- Joins two neighbouring AA cells in series at one end of a toy's battery bay: the minus pole of one, the plus pole of the other.
- Datum: bay floor, and the line midway between the two cells.
- Cell axes: 7.35 mm to each side, 7.3 mm above the floor. The plus pip is 5.1 mm across and 1.2 mm long.
- Minus spring: 4.8 mm outside, 0.5 mm wire; it must stay on the contact when cells are changed.
- Bay: 9.8 mm deep to its rim. Grooves 23.3 mm wide hold 0.5 mm strip; their lips stand 1.5 mm in front of it, so that a reversed cell's flat end touches nothing live.
- Floor: 1.7 mm thick, with a 4.1 × 0.6 mm slot on the middle line.
- Current: 1.5 A at most.
- 200,000 a year, two in each toy.

At 200,000 a year a progressive die is the natural tool: it draws the collars and blanks the plate from 0.5 mm brass strip. Brass conducts and forms well, and nickel plating keeps the contact faces clean. At 1.5 A the 4.9 mm² section carries only 0.3 A/mm².

The plate is 23.1 mm wide to span both cells and 9.8 mm high, flush with the bay's rim. A tab 4 mm wide goes through the floor and is bent 70° underneath, so no screw is needed.

Each cell axis has a collar 3.8 mm across and 1 mm high. One fits inside the spring's end coil and is flared over it to keep the spring on. The other meets the plus pip. Its height matters: the 1.2 mm pip reaches past the lips and touches it, while a reversed cell's flat end stops at the lips, 0.5 mm short. With a collar on both axes, the same piece serves either end of the bay.

The part in build123d (millimetres):

```python
"""Bridge contact."""

import math
from build123d import *

WALL = 1.7
CELL_PITCH = 14.7
CELL_Y = 24.5
BAY_FLOOR = 17.2
CONTACT_T, CONTACT_W, CONTACT_H, TAB_W, TAB_LENGTH, TAB_BEND = 0.5, 8.4, 9.8, 4, 6, 70  # flush with the bay's rim
EYELET_D = 1.4
CELL_SPRING_D = 4.8
CELL_SPRING_WIRE = 0.5
CLINCH_D = CELL_SPRING_D - 2 * CELL_SPRING_WIRE
CLINCH_H = 1


def flipped(points):
    return [(-p[0], *p[1:]) for p in points]


TAB_AXIS = Axis((0, -WALL, -CONTACT_T), (1, 0, 0))
TAB_ALLOWANCE = math.radians(TAB_BEND) * 1.5 * CONTACT_T
TAB_AT = Location(TAB_AXIS.position, (TAB_BEND, 0, 0)) * Location((0, WALL + TAB_ALLOWANCE, CONTACT_T))


def contact_outline(width):
    """Corners (x, y, radius) of a plate that stands on the bay's floor, with a tab that goes through it."""
    half = [(TAB_W / 2, -TAB_LENGTH, 1), (TAB_W / 2, 0, 0.25), (width / 2, 0, 0.25), (width / 2, CONTACT_H, 1)]
    return half + flipped(half)[::-1]


def contact_collars(width):
    """One on the axis of each cell that the plate serves."""
    return [(x, CELL_Y - BAY_FLOOR) for x in sorted({way * (width - CONTACT_W) / 2 + 0.0 for way in (1, -1)})]


def contact_blank(width, eyelet):
    corners = contact_outline(width)
    with BuildPart() as plate:
        with BuildSketch() as flat:
            Polygon(*[c[:2] for c in corners], align=None)
            for x, y, radius in corners:
                fillet(flat.vertices().sort_by_distance((x, y, 0))[0], radius)
            if eyelet:
                with Locations((0, TAB_W / 2 - TAB_LENGTH)):
                    Circle(EYELET_D / 2, mode=Mode.SUBTRACT)
        extrude(amount=CONTACT_T)
        with Locations(*contact_collars(width)):
            for diameter, mode in ((CLINCH_D, Mode.ADD), (CLINCH_D - CONTACT_T, Mode.SUBTRACT)):
                Cylinder(diameter / 2, CONTACT_T + CLINCH_H, align=(Align.CENTER, Align.CENTER, Align.MIN), mode=mode)
    return plate.part


width = CONTACT_W + CELL_PITCH
eyelet = False

blank = contact_blank(width, eyelet)
with BuildPart() as plate:
    add(blank.split(Plane.XZ.offset(WALL), Keep.BOTTOM))
    revolve(plate.faces().sort_by(Axis.Y)[0], TAB_AXIS, TAB_BEND)
    add(TAB_AT * blank.split(Plane.XZ.offset(WALL + TAB_ALLOWANCE), Keep.TOP))

result = plate.part
```
